A thermal camera on a drone looks out through a germanium window, 48 mm in diameter and 2 mm thick, that must be held in front of its lens and kept safe from knocks and rain. The camera's case ends in a flange 1.5 mm thick with a 60.8 mm hole; the 40 mm lens reaches 52.5 mm beyond the flange's front face and must not touch the window or lose any of its narrow view. Needed: 200 a year, for outdoor use from -10 to 40 °C.

The lens sticks out 52.5 mm, so the barrel is 60 mm long and puts the window's rear face at 54 mm, 1.5 mm clear of the glass. The window is bonded from behind against a front lip with a 42 mm opening, which gives it a 3 mm wide seat all round. The bore leaves 5.3 mm round the window, more than the seat is wide, so a PTFE sleeve, 58.4 mm outside and 48.2 mm inside, centres it from behind until the adhesive has set, and is then drawn out. The lip is 4 mm thick and shields the window's edge from knocks. It opens to 46 mm at the front so that it stays out of the view.

At the rear a 60.6 mm spigot, 1.5 mm long, centres the barrel in the flange, and the 62 mm body rests on its face. Epoxy under this shoulder and in the 0.1 mm gap round the spigot holds the barrel on and keeps the rain out. The bore of 58.6 mm leaves a wall of 1.7 mm. Every feature is round about one axis, so it is turned from thick 6061 tube and anodised.

The model, in FreeCAD:

```python
"""Lens barrel."""

import FreeCAD as App
import Part
from FreeCAD import Vector

FLANGE_T = 1.5
BARREL_D = 62
BARREL_L = 60

LENS_BARREL = [(29.3, -FLANGE_T), (BARREL_D / 2 - 0.7, -FLANGE_T), (BARREL_D / 2 - 0.7, 0), (BARREL_D / 2, 0), (BARREL_D / 2, BARREL_L - 1),
               (BARREL_D / 2 - 1, BARREL_L), (23, BARREL_L),
               (21, BARREL_L - 3), (21, BARREL_L - 4), (29.3, BARREL_L - 4)]

points = [Vector(r, 0, z) for r, z in LENS_BARREL]
profile = Part.Face(Part.makePolygon(points + points[:1]))

result = profile.revolve(Vector(0, 0, 0), Vector(0, 0, 1), 360)
Part.show(result)
```
